In a pool robot, water rises from the dirt tray through a flat nylon mesh, 0.3 mm thick with 0.18 mm openings, on its way to the pump; this part holds that mesh, and the owner lifts it out to rinse it. Measured from the tray's shelf and the centre axis, it rests on the shelf, which lies outside radius 149.5 mm and also reaches in round each wheel tower, to about 30 mm from the tower's axis, and on a collar of about 58.2 to 60.5 mm radius. A drive unit of 57.1 mm radius passes through and widens to 60.2 mm at 6 mm height, where ribs of the shell also press down at radius 152 to 161 mm and near the towers. It must pass four wheel towers, 50 mm across at radius 134.5 mm, and, midway between them, four walls behind clips, 31.8 mm wide and reaching in to 154.4 mm. Flow is about 90 l/min; 50,000 a year.

Grit must not get round the mesh, so frame and mesh become one piece. The cut mesh lies between the mould's halves, and PP is moulded round its edges, about 6 mm of which are buried at the rim and at the hub.

The outline, 156 mm in radius, is notched for the towers and the clip walls. A band 9 mm wide and 3.4 mm thick rests on the shelf. An upright edge, 2 mm wide, stiffens it and rises to 6 mm, where the shell's ribs hold it down against the suction.

The inner ring has a bore of 57.5 mm radius. Its collar also rises to 6 mm and meets the drive unit's step, which closes the gap there.

Four spokes, 5 mm wide, lie on top of the mesh, because the rising water presses it upward against them. Both contacts at 6 mm have no nominal gap. The ribs seal nothing themselves; they only keep the rim on the shelf. So flatness after moulding, and the heights of tray, shell and drive unit too, decide how well the rim and the inner ring seal: play of more than 0.18 mm lets past grit that the mesh would stop. A PP frame 312 mm across can't be relied on to lie that flat, nor four mouldings to match that closely, so as drawn the part does not surely keep grit from getting round the mesh. It needs a thin, soft lip of TPE, moulded on under the band and the inner ring and standing 1.5 mm below them, with the upright edge and the collar made 1 mm lower to give it room. The lip then bridges a gap of 1 mm, and takes up about 0.4 mm either way.

The part in CadQuery (millimetres):

```python
"""Filter frame."""

import cadquery as cq

WALL, DRAFT = 2.5, 1
SHELF_Z = 49.5
SHELF_TOP = SHELF_Z + WALL
POCKET_R = 29
TOWER_AT = 134.5
CLIP_ANGLES = (45, 135, 225, 315)
CLIP_W = 26
CLIP_GAP = CLIP_W / 2 + 0.4
NOTCH_U = 156.9
CASE_R = 57.2
CASE_STEP = 58
FILTER_R, FILTER_BAND, FILTER_T, MESH_T, MESH_Z, MESH_BORE = 156, 9, 3.4, 0.3, 1.4, 123


def wheel_pocket(inset, thickness):
    """The bay that the wheel on +x stands in, grown by inset."""
    mouth = (
        cq.Workplane("XY")
        .polyline([(125.5 - inset, 0), (148 - inset, -90), (180, -90), (180, 90), (148 - inset, 90)])
        .close()
        .extrude(thickness)
    )
    return (
        cq.Workplane("XY")
        .moveTo(TOWER_AT, 0)
        .circle(POCKET_R + inset)
        .extrude(thickness)
        .union(mouth)
        .edges("|Z")
        .filter(lambda e: 20 < abs(e.Center().y) < 50)
        .fillet(9 - inset)
    )


def filter_plate(inset, thickness):
    """A plate with the lobed outline, which clears the wheel towers and the clips."""
    notch_half = CLIP_GAP + WALL + 0.5 + inset
    notch_x = NOTCH_U - WALL - 3 - inset
    pocket = wheel_pocket(inset - 3.5 if inset < FILTER_BAND else inset - 3, thickness)
    notch = (
        cq.Workplane("XY")
        .box(170 - notch_x, 2 * notch_half, thickness, centered=(False, True, False))
        .translate((notch_x, 0, 0))
    )
    plate = cq.Workplane("XY").circle(FILTER_R - inset).extrude(thickness)
    for a in (0, 90, 180, 270):
        plate = plate.cut(pocket.rotate((0, 0, 0), (0, 0, 1), a))
    for a in CLIP_ANGLES:
        plate = plate.cut(notch.rotate((0, 0, 0), (0, 0, 1), a))
    return plate


def make_mesh():
    return (
        filter_plate(3, MESH_T)
        .cut(cq.Workplane("XY").circle(MESH_BORE / 2).extrude(MESH_T))
        .translate((0, 0, MESH_Z))
    )


def make_filter_frame():
    height, bore = CASE_STEP - SHELF_TOP, CASE_R + 0.3
    frame = (
        filter_plate(0, height)
        .translate((0, 0, -height))
        .faces(">Z")
        .extrude(height, combine=False, taper=DRAFT)
        .cut(filter_plate(2, height).translate((0, 0, FILTER_T)))
        .cut(filter_plate(FILTER_BAND, height))
    )

    # Four spokes lie over the mesh
    x0, x1 = bore + 4, FILTER_R - FILTER_BAND
    z0, z1 = MESH_Z + MESH_T, FILTER_T + 1.4
    spoke = (
        cq.Workplane("XY", origin=(0, 0, z0))
        .center((x0 + x1) / 2, 0)
        .rect(x1 - x0, 5)
        .extrude(z1 - z0, taper=2)
    )
    for a in CLIP_ANGLES:
        frame = frame.union(spoke.rotate((0, 0, 0), (0, 0, 1), a))

    ring = (
        cq.Workplane("XZ")
        .polyline([
            (bore, 0), (bore + 10, 0), (bore + 9.9, FILTER_T), (bore + 2.8, FILTER_T),
            (bore + 2.7, height), (bore + 0.8, height), (bore + 0.1, height - 1.5),
        ])
        .close()
        .revolve(360, (0, 0, 0), (0, 1, 0))
    )
    return frame.union(ring).cut(make_mesh())


result = make_filter_frame()
```
